- Undriven side link of a robot's upper arm; also its cable duct. 200 a year.
- Datum: shoulder axis at the link's inner face; y to the elbow, z outward.
- Barrels 112 mm (y 0) and 100 mm (y 200) across end 0.5 mm inside the datum.
- On each axis a 25 mm trunnion carries a ball bearing, 37 mm outside, z 1 to 8. Its outer ring must be kept in. Load about 250 N.
- A 4.8 mm cable leaves each trunnion, coils out to radius 35 and runs along x 0 to a plug at y 100, 13 × 25 × 11 mm. It must be clamped on both sides of the plug; the clips' screws stand 8 mm beside it.
- A screwed cover closes the outside and adds 9 mm of inner height. The coils need 17 mm in all.
- People work beside it.

The link is a shallow tray: a floor that carries the bearings, and a rim that guards the cable and takes the cover. It is milled from 6061 plate in two set-ups, with no pattern to pay for. Left sharp from the mill, its outer edges could cut a hand, so both have a 0.3 mm chamfer, one cut in each set-up.

The ends match the barrels at 112 and 100 mm, and the sides draw in to a 77 mm waist. The rim is 12 mm wide, enough for ten M4 threads set 4.5 mm in from the edge. Inside, the ends keep radii of 44 and 38 mm, so the 35 mm coils fit.

The floor is 8 mm thick and the whole tray 16.5 mm. With the cover's 9 mm, the cable has 17.5 mm of height.

Each bearing presses into a 36.99 mm seat against a 1 mm lip. Two M3 threads, 22 mm either side of the axis, take washers that overlap the outer ring. Two more, at y 80 and 120, hold the cable clips.

The part in FreeCAD (millimetres):

```python
"""Idle link."""

import math
import FreeCAD as App
import Part
from FreeCAD import Vector

UPPER_ARM = 200  # J2 to J3
NIP = 0.01
EDGE_BREAK = 0.3  # on cut edges that a hand meets
LEAD = 0.5
PITCH = {3: 0.5, 4: 0.7}
SHOULDER_D = 112
ELBOW_D = 100
LINK_T, LINK_FLOOR, LINK_RIM, LINK_WAIST_R = 16.5, 8, 12, 303
COVER_SCREW_IN, COVER_SCREW_ROWS = 4.5, (79, 158)
CLIP_ROWS = 80, 120  # clamps for the cable in the idle link, on both sides of its plug
CLIP_SIDE = 8
RETAINER_AT = 22  # two washers keep each idle bearing in the link
B6805 = (25, 37, 7)

WAIST_Y = ((LINK_WAIST_R + SHOULDER_D / 2) ** 2 - (LINK_WAIST_R + ELBOW_D / 2) ** 2 + UPPER_ARM ** 2) / (2 * UPPER_ARM)
WAIST = Vector(math.sqrt((LINK_WAIST_R + SHOULDER_D / 2) ** 2 - WAIST_Y ** 2), WAIST_Y, 0)  # centre of the arc that touches both ends


def link_outline(inset=0, z=0):
    elbow = Vector(0, UPPER_ARM, 0)
    to_waist = WAIST - elbow
    a = WAIST * ((SHOULDER_D / 2 - inset) / WAIST.Length)
    b = elbow + to_waist * ((ELBOW_D / 2 - inset) / to_waist.Length)
    waist_x = WAIST.x - LINK_WAIST_R - inset
    left_a, left_b = Vector(-a.x, a.y, 0), Vector(-b.x, b.y, 0)
    arcs = [
        Part.Arc(left_a, Vector(0, inset - SHOULDER_D / 2, 0), a),
        Part.Arc(a, Vector(waist_x, WAIST_Y, 0), b),
        Part.Arc(b, Vector(0, UPPER_ARM + ELBOW_D / 2 - inset, 0), left_b),
        Part.Arc(left_b, Vector(-waist_x, WAIST_Y, 0), left_a),
    ]
    outline = Part.Face(Part.Wire([arc.toShape() for arc in arcs]))
    return outline.translated(Vector(0, 0, z))


def tapped_hole(x, y, z, d, depth):
    """A blind thread down from z, with its drill three pitches deeper."""
    runout = 3 * PITCH[d]
    thread = Part.makeCylinder(d / 2, depth, Vector(x, y, z - depth))
    pilot = Part.makeCylinder((d - PITCH[d]) / 2, runout, Vector(x, y, z - depth - runout))
    return thread.fuse(pilot)


def bearing_seat(y):
    d, depth = B6805[1] - NIP, B6805[2]
    lip = Part.makeCylinder(IDLE_LIP / 2, LINK_FLOOR - depth, Vector(0, y, 0))
    seat = Part.makeCylinder(d / 2, depth - LEAD, Vector(0, y, LINK_FLOOR - depth))
    lead = Part.makeCone(d / 2, d / 2 + LEAD, LEAD, Vector(0, y, LINK_FLOOR - LEAD))
    return lip.fuse(seat).fuse(lead)


low, high, r = SHOULDER_D / 2 - COVER_SCREW_IN, ELBOW_D / 2 - COVER_SCREW_IN, LINK_WAIST_R + COVER_SCREW_IN
right = [(low, 0), *[(WAIST.x - math.sqrt(r ** 2 - (WAIST_Y - y) ** 2), y) for y in COVER_SCREW_ROWS], (high, UPPER_ARM)]
COVER_SCREWS = [(0, -low), *right, (0, UPPER_ARM + high), *[(-x, y) for x, y in right[::-1]]]
LINK_ENDS = [0, UPPER_ARM]
IDLE_LIP = B6805[1] - 3.5
CLIP_SCREWS = [(CLIP_SIDE, y) for y in CLIP_ROWS]
RETAINERS = [(x, y) for y in LINK_ENDS for x in (-RETAINER_AT, RETAINER_AT)]


def link_tray():
    tray = link_outline().extrude(Vector(0, 0, LINK_T))
    rims = [e for e in tray.Edges if isinstance(e.Curve, Part.Circle)]
    tray = tray.makeChamfer(EDGE_BREAK, rims)  # the outer edges, before the tray is hollowed
    tray = tray.cut(link_outline(LINK_RIM, LINK_FLOOR).extrude(Vector(0, 0, LINK_T)))
    return tray.cut([tapped_hole(x, y, LINK_T, 4, 9.5) for x, y in COVER_SCREWS])


link = link_tray()
link = link.cut([bearing_seat(y) for y in LINK_ENDS])
link = link.cut([tapped_hole(x, y, LINK_FLOOR, 3, 5) for x, y in CLIP_SCREWS + RETAINERS])

result = link.removeSplitter()
Part.show(result)
```
